This plate holds the cart's sprung drive under the frame. Datum: its centre, x across, y lengthwise.

Above it, two 30 mm wide frame tubes cross at y ±174; M8 screws come down through them at x ±35. Below it hang four guide posts at x ±70, y ±174, each with a 24 mm shoulder, a 14 mm spigot 3 mm long and an M8 thread in its end. They must stand parallel. Between plate and deck there is 30 mm.

Traction of 370 N at the floor, 200 mm below the plate's underside, bends the posts. Two M8 lifting screws, 550 N together, act at (-78.5, -90) and (78.5, 90). The motors' plugs, within x ±45 and y ±101, must be reachable from above. 150 a year.

The plate is a frame of 6061-T6, 190 x 386 x 10 mm, with a 124 x 270 mm window over the motors' plugs. The window also saves 0.9 kg.

Traction gives 370 N x 200 mm = 74 N m, or 18.5 N m a post. This twists the end strips, which are 58 mm wide; across the M8 holes 50 mm remains, and the stress is about 13 MPa.

The 10 mm thickness lets the frame screws and the lifting screws thread straight into the plate, with eight turns each. The lifting threads lie in the middle of the 33 mm side strips.

Outline and window are laser-cut. The four 14 mm spigot seats are milled 3.5 mm deep from below in one set-up, which keeps the posts on pitch. Countersunk screws hold them from above.

CAD program (FreeCAD, mm):

```python
"""Top plate."""

import FreeCAD as App
import Part
from FreeCAD import Vector

BOX_T = 10
SUPPORT = (190, 386)
SUPPORT_WINDOW = (124, 270)
POSTS = (140, 348)
POST_SPIGOT = (14, 3)
MODULE_SCREWS = 70
DRAW_SCREWS = [(s * 78.5, s * 90) for s in (-1, 1)]
CLEAR = {3: 3.4, 4: 4.5, 5: 5.5, 6: 6.6, 8: 9}  # ISO 273 clearance holes
SUNK = 2.24  # ISO 10642 head, in diameters


def grid(across, along, x=0, y=0):
    """The four corners of a rectangle about (x, y)."""
    return [(x + i * across / 2, y + j * along / 2) for j in (-1, 1) for i in (-1, 1)]


def rounds(points, d, z0, z1):
    """Upright cylinders from z0 to z1."""
    return [Part.makeCylinder(d / 2, z1 - z0, Vector(x, y, z0)) for x, y in points]


HEAD_BELOW = 0.2


def rounded_box(width, length, height, radius):
    """A box centred on the origin in x and y, with its upright edges rounded."""
    box = Part.makeBox(width, length, height, Vector(-width / 2, -length / 2, 0))
    upright = [e for e in box.Edges if e.BoundBox.ZLength > height / 2]
    return box.makeFillet(radius, upright)


def module_plate():
    outline = rounded_box(*SUPPORT, BOX_T, 15)
    return outline.cut(rounded_box(*SUPPORT_WINDOW, BOX_T, 20))


plate = module_plate()
holes = rounds(grid(*POSTS), CLEAR[8], 0, BOX_T)
holes += rounds(grid(*POSTS), POST_SPIGOT[0], 0, POST_SPIGOT[1] + 0.5)

# 90 degree countersinks: as deep as their radius
sink = 8 * SUNK / 2 + HEAD_BELOW
holes += [Part.makeCone(0, sink, sink, Vector(x, y, BOX_T - sink)) for x, y in grid(*POSTS)]

holes += rounds(grid(MODULE_SCREWS, POSTS[1]), 8, 0, BOX_T)
holes += rounds(DRAW_SCREWS, 8, 0, BOX_T)
for hole in holes:
    plate = plate.cut(hole)

result = plate.removeSplitter()
Part.show(result)
```
